- Passes through the back of a sealed case. The closing cover pushes it into a catch outside; if the catch is out of place, it must hold the cover open.
- Datum: the case's back face on the plunger's axis; z forward, mm.
- Cover presses its head at z 98 when shut; stroke 17.
- Catch behind the back: hole 8.4, to be entered 12 deep.
- Case bore: narrows from 7.9 at the back face to 7.3 at a step at z 29, which ends the return stroke; then a stem bore narrowing from 6.2 to 5.2 at z 78.
- O-ring 4.5 x 2 below z 78.
- Return spring, inside 5.4, between z 79 and an E-clip (DIN 6799, 3.2) at z 95.
- Worst load: 400 N along the axis.
- Quantity: 20,000 a year.

With the catch out of place, the whole 400 N runs from head to tip. The smallest section is the 3.2 mm E-clip groove: 400 / 8.0 = 50 MPa in compression, which glass-filled PA6 should bear.

Buckling governs. The catch then stops the tip near z 0, so the head stands near z 110, some 34 mm beyond the bore's last support under the O-ring. For a mean diameter of 4.4 mm (I = 18.4 mm⁴) and 5,000 MPa for moist material, π² x 5,000 x 18.4 / 34² = 790 N with the head held sideways, about twice the load. Only friction under the cover holds it, though; a head free to slide would give way at a quarter of that, about 200 N. So load a sample to 400 N under the real cover before release; if the head slides, the cover needs a shallow socket for it.

The lower end is a bolt 7.5 mm in diameter at the tip and 24 mm long, stout because the catch meets it off centre. From z -12 to 12 it leaves exactly 17 mm to the step at z 29, so its shoulder is also the stop. The draft narrows the shoulder to 7.0 mm, which clears the bore's 7.3 at the step. A 3 mm core from the tip keeps the wall even.

The stem tapers with the draft to 4.5 mm at the O-ring, then goes on through the spring to the head. Both ends have a 0.7 mm chamfer; at the tip it leads into the catch's hole.

Insulating plastic also keeps metal from bridging the case wall. It is injection moulded upright, with slides for the clip groove, and gated beside the tip.

The part in OpenSCAD (millimetres):

```openscad
// Interlock plunger.

$fn = 96;

WALL = 3;
DRAFT = 0.6;
SLOPE = tan(DRAFT);
GROOVE_D = 3.2;  // E-clips to DIN 6799
CLIP_T = 0.6;
PLUNGER_D = 4.5;  // at TOWER_TOP
PLUNGER_TOP = 98;
BOLT_D = 7.5;
BOLT_L = 24;
BOLT_LEAD = 0.7;
LATCH_BOLT_Z = -12;
TOWER_TOP = 78;
CLIP_Z = 95;
eps = 0.01;

tip = LATCH_BOLT_Z;
step = tip + BOLT_L;

function plunger_r(z) = PLUNGER_D / 2 + (TOWER_TOP - z) * SLOPE;

// Round boss or cored hole from z0 up to z1, narrowing by the draft.
module post(d, z0, z1) {
    translate([0, 0, z0])
        cylinder(h = z1 - z0, r1 = d / 2, r2 = d / 2 - (z1 - z0) * SLOPE);
}

module clip_groove(z) {
    translate([0, 0, z - 0.05])
        difference() {
            cylinder(h = CLIP_T + 0.05, d = 2 * GROOVE_D);
            translate([0, 0, -1])
                cylinder(h = CLIP_T + 2, d = GROOVE_D);
        }
}

// Bolt and plunger in one turned profile, with a lead at both ends.
module body() {
    lead_r = BOLT_LEAD * sin(DRAFT);
    lead_z = BOLT_LEAD * cos(DRAFT);
    top_r = plunger_r(PLUNGER_TOP);

    rotate_extrude()
        polygon([
            [0, tip],
            [BOLT_D / 2 - BOLT_LEAD, tip],
            [BOLT_D / 2 - lead_r, tip + lead_z],
            [BOLT_D / 2 - BOLT_L * SLOPE, step],
            [plunger_r(step), step],
            [top_r + lead_r, PLUNGER_TOP - lead_z],
            [top_r - BOLT_LEAD, PLUNGER_TOP],
            [0, PLUNGER_TOP]
        ]);
}

difference() {
    body();
    post(WALL + 2 * eps * SLOPE, tip - eps, step - 1);
    clip_groove(CLIP_Z);
}
```
